A control box stands out from the flat rear wall of a robot's steel hull, and its upper half is wanted, 20 a year. Seen from behind, the box measures 270 × 126 mm outside and meets its lower half at mid-height. It reaches 128 mm back from the wall, where a frame of 266 × 122 mm with 2.5 mm corners fits inside it and carries the switch panel. Motors of 90 mm square are drawn out through the box, by way of an opening in the wall of 262 × 100 mm. One mains lead enters from above through an M16 cable gland, 8 mm left of the centre and 55 mm behind the wall. The box takes a hand's push on the panel, and stands in rain.

Nothing may stand in the motors' way, so the half is a plain channel without flanges or ribs inside. I cut it from 2 mm S235 and fold it twice. Its legs are 63 mm high, half the box, and butt against the lower half in the side walls, where the seam is easy to weld from outside.

The inside radius of 2 mm stays within the frame's 2.5 mm corners, so the frame seats on flat walls. The clear width of 266 mm is also wider than the 262 mm opening behind it.

A 16.4 mm hole takes the gland's thread, with a lock nut inside. It is cut with the blank, and lies well away from both bends.

CAD program (build123d, mm):

```python
"""Control box top."""

from build123d import *

thin_t = 2
hull_rear = -170
top_gland = (-8, -225)
box_w = 270
box_h = 126
box_rear = -298
LOW = (Align.CENTER, Align.CENTER, Align.MIN)
CUT = Mode.SUBTRACT


def rod(d, start, end, at=((0, 0),), along="z", mode=Mode.ADD):
    """Cylinders from start to end along one axis; at gives the other two coordinates, in the order x, y, z."""
    low, length = min(start, end), abs(end - start)
    place = {"x": lambda a, b: Pos(low, a, b) * Rot(0, 90, 0), "y": lambda a, b: Pos(a, low, b) * Rot(-90, 0, 0), "z": lambda a, b: Pos(a, b, low)}[along]
    with Locations(*[place(*p) for p in at]):
        Cylinder(d / 2, length, align=LOW, mode=mode)


def bent(points, t, r):
    """The section of a bent sheet, from the corners of its middle line and the inside radius."""
    with BuildLine() as middle:
        FilletPolyline(*points, radius=r + t / 2)
    with BuildSketch() as section:
        with BuildLine():
            add(middle.wire().offset_2d(t / 2, side=Side.LEFT, closed=False))
            add(middle.wire().offset_2d(t / 2, side=Side.RIGHT, closed=False))
            for end, near in ((points[0], points[1]), (points[-1], points[-2])):
                across = (Vector(near) - Vector(end)).normalized().rotate(Axis.Z, 90) * t / 2
                Line(Vector(end) + across, Vector(end) - across)
        make_face()
    return section.sketch


def make_control_box_bottom():
    w, h = (box_w - thin_t) / 2, (box_h - thin_t) / 2
    with BuildPart() as p:
        extrude(Plane.XZ * bent([(-w, 0), (-w, h), (w, h), (w, 0)], thin_t, thin_t), amount=hull_rear - box_rear)
    return p.part


with BuildPart() as p:
    add(make_control_box_bottom())
    rod(16.4, 0, box_h, [(top_gland[0], top_gland[1] - hull_rear)], mode=CUT)

result = p.part
```
